This vertical spindle carries a camera head and turns it. All heights are below the head's seating face, which has a 24 mm pilot hole, four M5 threads on a 44 mm circle and a 4 mm dowel hole at 22 mm radius. Two 30 mm bore bearings sit at 19 to 28 and 54 to 63 mm, with a spacer between. Below them come a 10 mm spacer, then a stop flag and worm wheel of 30 mm bore down to 95 mm, driven by a 5 × 5 × 14 mm key that starts at 73 mm; an M25 × 1.5 nut clamps everything. A slip ring, 18 mm in diameter and 36 mm long, goes in from above with its leads running down. A felt ring wipes a 34 mm diameter above the upper bearing, inside a 62 mm collar. The load is 30 N m of tipping, turning with the spindle, and 4 N m of torque. 150 a year.

The slip ring decides the section: an 18 mm bore right through. In the 30 mm bearings that leaves a 6 mm wall, and 30 N m gives only 13 MPa there, so plain C45 is ample. Under the keyway 3 mm of wall remains.

Seats, thread and bore are turned in one chucking, so they run true to each other. The tipping load turns with the spindle and always presses the same side of the inner rings. They will not creep, and a push fit at 29.996 mm lets the spindle be lowered through bearings already in place. Below them it drops to 29.98 mm for flag and wheel.

A 34 mm shoulder stops the upper bearing and is the felt's track. The flange above is 56 mm across and 6 mm thick, which clears the collar by 3 mm a side. A 3 mm pilot centres the head, and a dowel fixes its angle. An M4 set screw through the shoulder holds the slip ring.

CAD program (FreeCAD, mm):

```python
"""Pan spindle. z runs up from the middle of the worm wheel; the head's seating face lies at z = 90."""

import math
import FreeCAD as App
import Part
from FreeCAD import Vector

TILT_Z = 255
CLEAR = {3: 3.4, 4: 4.5, 5: 5.5, 6: 6.6, 8: 9}  # ISO 273 medium
LEAD_IN = 0.5
RELIEF = 1.5  # a thread's relief lies so many pitches under its diameter
SEAT_UNDER = 0.004
SLIP = 0.02
DOWEL_FIT = 0.02
DOWEL_D = 4
DOWEL_SUNK = 4
ARM_TOP = 137
WHEEL_W = 10
PAN_BEARING = (30, 47, 9)
MOUNT = 14  # from the wheel's middle up to the foot of the bearings' housing
FLAG_TOP = 17
KEY_W = 5
KEY_L = 14
KEY_SHAFT = 3
KEY_Z = FLAG_TOP - 0.2 - KEY_L / 2
PAN_NUT = (25, 1.5, 38, 8.2)
PEDESTAL_H = 58
PAN_WHEEL_Z = ARM_TOP - MOUNT
SPIGOT, PAN_SPACER, RING_WALL = 1, 26, 2
PAN_SEAT = PEDESTAL_H - SPIGOT - 2 * PAN_BEARING[2] - PAN_SPACER
PAN_FLANGE_D, PAN_FLANGE_PCD, FLANGE_T, PILOT_D, PILOT_H, SPINDLE_BORE = 56, 44, 6, 24, 3, 18
NUT_SHOULDER = -3
SLIP_SCREW_Z = 80
HEAD_Z = (-42, 70)
PAN_FLANGE_TOP = TILT_Z + HEAD_Z[0] - PAN_WHEEL_Z


def polar(radius, angle):
    return radius * math.cos(math.radians(angle)), radius * math.sin(math.radians(angle))


def bolt_circle(diameter):
    return [polar(diameter / 2, angle) for angle in (45, 135, 225, 315)]


def stepped(start, *steps, inside=False, edge=LEAD_IN):
    """The (r, z) line of a shaft or bore from (diameter, end) steps, with a lead-in on each open corner."""
    way, points = -1 if inside else 1, []
    for k, (diameter, end) in enumerate(steps):
        r = diameter / 2
        before, after = (min(edge, way * (r - steps[i][0] / 2)) if 0 <= i < len(steps) else edge for i in (k - 1, k + 1))
        points += [(r - way * before, start), (r, start + before)] if before > 0 else [(r, start)]
        points += [(r, end - after), (r - way * after, end)] if after > 0 else [(r, end)]
        start = end
    return points


def half_section(outside, inside):
    points = []
    for r, z in [*outside, *inside[::-1]]:
        point = Vector(r, 0, z)
        if not points or point.distanceToPoint(points[-1]) > 1e-6:  # steps may share a corner
            points.append(point)
    return Part.Face(Part.makePolygon([*points, points[0]]))


PAN_SHOULDER = PAN_BEARING[0] + 2 * RING_WALL
PAN_LOWER = MOUNT + PAN_SEAT
SPINDLE_LINES = (  # the load turns with the spindle, so its seats are a push fit
    stepped(-WHEEL_W / 2 - PAN_NUT[3] - 0.8, (PAN_NUT[0], NUT_SHOULDER - 2 * PAN_NUT[1]), (PAN_NUT[0] - RELIEF * PAN_NUT[1], NUT_SHOULDER), (PAN_BEARING[0] - SLIP, PAN_LOWER - 1),
            (PAN_BEARING[0] - SEAT_UNDER, MOUNT + PEDESTAL_H - SPIGOT), (PAN_SHOULDER, PAN_FLANGE_TOP - FLANGE_T), (PAN_FLANGE_D, PAN_FLANGE_TOP), (PILOT_D - SLIP, PAN_FLANGE_TOP + PILOT_H)),
    stepped(-WHEEL_W / 2 - PAN_NUT[3] - 0.8, (SPINDLE_BORE, PAN_FLANGE_TOP + PILOT_H), inside=True, edge=1))


def key_seat(shaft):
    x, r = shaft / 2 - KEY_SHAFT, KEY_W / 2
    low, high = KEY_Z - KEY_L / 2, KEY_Z + KEY_L / 2
    a, b, c, d = Vector(x, r, low), Vector(x, r, high), Vector(x, -r, high), Vector(x, -r, low)
    return Part.Face(Part.Wire([
        Part.LineSegment(a, b).toShape(),
        Part.Arc(b, Vector(x, 0, high + r), c).toShape(),
        Part.LineSegment(c, d).toShape(),
        Part.Arc(d, Vector(x, 0, low - r), a).toShape(),
    ]))


spindle = half_section(*SPINDLE_LINES).revolve(Vector(0, 0, 0), Vector(0, 0, 1), 360)
spindle = spindle.cut(key_seat(PAN_BEARING[0]).extrude(Vector(KEY_W, 0, 0)))
for x, y in bolt_circle(PAN_FLANGE_PCD):
    spindle = spindle.cut(Part.makeCylinder(CLEAR[5] / 2, FLANGE_T, Vector(x, y, PAN_FLANGE_TOP - FLANGE_T)))
spindle = spindle.cut(Part.makeCylinder((DOWEL_D - DOWEL_FIT) / 2, DOWEL_SUNK, Vector(0, -PAN_FLANGE_PCD / 2, PAN_FLANGE_TOP - DOWEL_SUNK)))
spindle = spindle.cut(Part.makeCylinder(4 / 2, PAN_SHOULDER, Vector(0, 0, SLIP_SCREW_Z), Vector(1, 0, 0)))  # M4

result = spindle
Part.show(result)
```
